- Stands on a robot's collision sensor and carries the welding torch's holder at an angle.
- Sensor face (datum): 66 mm across, with a 20 mm centring recess 4 mm deep and four M5 threads on a 56 mm circle, two of them in the plane in which the holder tilts.
- Holder: a flat plate whose face is tilted 45° to the sensor's axis and crosses it 180 mm out. Four M5 screws, 18 mm apart along the slope and 16 mm across; their middle is 6 mm from the axis, down the slope, on the side away from the torch. They reach 11 mm into this part.
- Holder and torch weigh 2.8 kg, centred about 315 mm from the sensor.
- The wire tip must not wander, so stiffness counts, and so does mass on the wrist.
- Spatter, radiant heat. 1,200 per year.

Everything but the end face is round, so the post is turned from 6061-T6 bar. A cutter then mills the 45° face.

The foot is 68 mm across and 10 mm thick, with a 19.96 mm spigot, 3 mm long, that centres it in the sensor's recess. Four 5.5 mm holes take the M5 screws.

Strength asks little: 2.8 kg at 0.315 m is 8.7 Nm, about 1 MPa at the root. Stiffness decides, and it is needed most at the root. The shank is 45 mm thick up to 80 mm and tapers to 40 mm at 120 mm. It cannot be much thicker below: the screw heads begin 23.75 mm from the axis, and the shank flares to 23.5 mm where it meets the foot.

The slanted cut turns the 40 mm round into an oval 55 mm long, its upper tip blunted at 199 mm, which gives the four M5 threads, 13 mm deep, metal all round. The surface stays bare, as this alloy resists the shop's air.

CAD program (build123d, mm):

```python
"""Torch post."""

import math
from typing import Callable, NamedTuple
from build123d import *

class Holes(NamedTuple):
    """Like holes in one face, whose z points out of the metal."""
    face: Plane
    at: list
    d: float
    depth: float
    kind: str = "through"  # through, tap, tap through, ream, ream through, countersunk
    seat: tuple = ()  # spot face or counterbore that ends on the face: diameter, height
    fine: float = 0  # pitch, if not coarse
    sink: float = 0  # diameter of a countersink


class Bore(NamedTuple):
    """A flat-bottomed round recess under a face, with its lead-in chamfer."""
    face: Plane
    d: float
    depth: float
    lead: float = 0


class Notch(NamedTuple):
    """A mastering notch: a 90 degree V along the x of a face."""
    face: Plane
    length: float
    depth: float = 1.5


class Pocket(NamedTuple):
    """A milled recess under a face; shape gives its sketch."""
    face: Plane
    shape: Callable
    depth: float


def polar(r, angle):
    return r * math.cos(math.radians(angle)), r * math.sin(math.radians(angle))


def ring(circle, count, start=None):
    """Points on a bolt circle; they straddle the x axis unless a start angle is given."""
    return [polar(circle / 2, (180 / count if start is None else start) + k * 360 / count) for k in range(count)]


def grid(dx, dy, x=0, y=0):
    return [(x + i * dx / 2, y + j * dy / 2) for i, j in ((1, 1), (-1, 1), (-1, -1), (1, -1))]


def back(plane, z=0):
    """The plane at z along another, looking the other way."""
    return Plane(plane.offset(z).origin, plane.x_dir, -plane.z_dir)


UP = (0, 0, 1)
MIDDLE = [(0, 0)]
PITCH = {3: 0.5, 4: 0.7, 5: 0.8, 6: 1, 8: 1.25, 10: 1.5, 12: 1.75, 16: 2}
CLEAR = {3: 3.4, 4: 4.5, 5: 5.5, 6: 6.6, 8: 9, 10: 11, 12: 13.5, 16: 17.5}
DRAFT = 1.5
PLAY = 0.04
SENSOR_CIRCLE = 56
SENSOR_PILOT = (20, 3)
SENSOR_THREADS = ring(SENSOR_CIRCLE, 4, 0)
POST_D, POST_L, POST_FOOT, POST_ANGLE = 40, 180, (68, 10), 45  # a post on the sensor, whose slanted end carries the holder
POST_ROOT = (45, 80, 120)  # it is thicker at its root, up to the first height, and tapers up to the second
POST_END, POST_SCREWS = Plane(Pos(0, 0, POST_L) * Rot(0, -POST_ANGLE, 0)), grid(18, 16, -6)
POST_CUTS = {"foot": Holes(back(Plane.XY), SENSOR_THREADS, CLEAR[5], POST_FOOT[1]), "end": Holes(POST_END, POST_SCREWS, 5, 13, "tap")}


def outline(corners):
    """A sketch inside corners (x, y) or (x, y, radius)."""
    with BuildSketch() as shape:
        Polygon(*[c[:2] for c in corners], align=None)
        for x, y, radius in (c for c in corners if len(c) > 2):
            fillet(shape.vertices().sort_by_distance((x, y, 0))[0], radius)
    return shape.sketch


def upright_slots(width, centres, points):
    with BuildSketch() as shape:
        with Locations(*points):
            SlotCenterToCenter(centres, width, 90)
    return shape.sketch


def prism(shape, z0, z1, plane=Plane.XY, edge=0):
    with BuildPart() as feature:
        extrude(Plane.XY.offset(z0) * shape, z1 - z0, dir=UP)
        if edge:
            fillet(feature.edges().group_by(Axis.Z)[0] + feature.edges().group_by(Axis.Z)[-1], edge)
    return plane.location * feature.part


def drafted(shape, z0, z1, edge=0, plane=Plane.XY, draft=DRAFT):
    """A sketch drawn from z0 to z1 with draft; the far edge is rounded."""
    with BuildPart() as feature:
        extrude(shape, abs(z1 - z0), taper=draft)
        if edge:
            fillet(feature.faces().sort_by(Axis.Z)[-1].edges(), edge)
        if z1 < z0:
            mirror(about=Plane.XY, mode=Mode.REPLACE)
    return plane.offset(z0).location * feature.part


def turned(profile, plane=Plane.XY):
    """A profile of (radius, z) or (radius, z, fillet), revolved about the plane's z."""
    with BuildPart() as feature:
        revolve(Plane.XZ * outline(profile), Axis.Z)
    return plane.location * feature.part


def tap_drill(h):
    return round(h.d - (h.fine or PITCH[h.d]) + 0.01, 1)


def drilled_depth(h):
    """How deep the drill's full diameter goes under a thread or a reamed hole."""
    return h.depth + (3 * (h.fine or PITCH[h.d]) if h.kind == "tap" else 1.5 if h.kind == "ream" else 0)


def flat_list(cuts):
    if isinstance(cuts, (Holes, Bore, Notch, Pocket)):
        return [cuts]
    return [c for group in (cuts.values() if isinstance(cuts, dict) else cuts) for c in flat_list(group)]


def machine(*cuts):
    """Takes pockets, notches, bores and holes out of the part that is being built."""
    for c in flat_list(cuts):
        if isinstance(c, Pocket):
            add(prism(c.shape(), -c.depth, 0, c.face), mode=Mode.SUBTRACT)
            continue
        if isinstance(c, Notch):
            add(drafted(Rot(0, 0, 90) * upright_slots(2 * c.depth + 0.2, c.length, MIDDLE), 0.1, 0.03 - c.depth, 0, c.face, 45), mode=Mode.SUBTRACT)
            continue
        r = c.d / 2
        if isinstance(c, Bore):
            mouth = [(r, -c.lead), (r + c.lead + 0.05, 0.05), (0, 0.05)] if c.lead else [(r, 0), (0, 0)]
            add(turned([(0, -c.depth), (r, -c.depth), *mouth], c.face), mode=Mode.SUBTRACT)
            continue
        bottom = [(0, -c.depth - 0.1), (r, -c.depth - 0.1)]
        if c.kind in ("tap", "ream"):
            core, deep = tap_drill(c) / 2 if c.kind == "tap" else r - 0.04, drilled_depth(c)
            bottom = [(0, -deep - 0.6 * core), (core, -deep), (core, -c.depth), (r, -c.depth)]
        mouth = [(r, 0.5), (0, 0.5)]
        if c.seat:
            mouth = [(r, 0), (c.seat[0] / 2, 0), (c.seat[0] / 2, c.seat[1]), (0, c.seat[1])]
        if c.kind == "countersunk":
            mouth = [(r, r - c.sink / 2), (c.sink / 2, 0), (0, 0)]
        hole = turned(bottom + mouth)
        add([c.face.location * Pos(x, y) * hole for x, y in c.at], mode=Mode.SUBTRACT)


root, straight, tapered = POST_ROOT
(foot, high), r, pilot, deep = POST_FOOT, POST_D / 2, (SENSOR_PILOT[0] - PLAY) / 2, SENSOR_PILOT[1]
with BuildPart() as post:
    add(turned([(0, -deep), (pilot - 0.5, -deep), (pilot, 0.5 - deep), (pilot, 0), (foot / 2, 0), (foot / 2, high - 0.5), (foot / 2 - 0.5, high), (root / 2 + 1, high),
                (root / 2, high + 2), (root / 2, straight), (r, tapered), (r, POST_L + r - 1), (0, POST_L + r - 1)]))
    split(bisect_by=POST_END, keep=Keep.BOTTOM)
    machine(POST_CUTS)

result = post.part
```
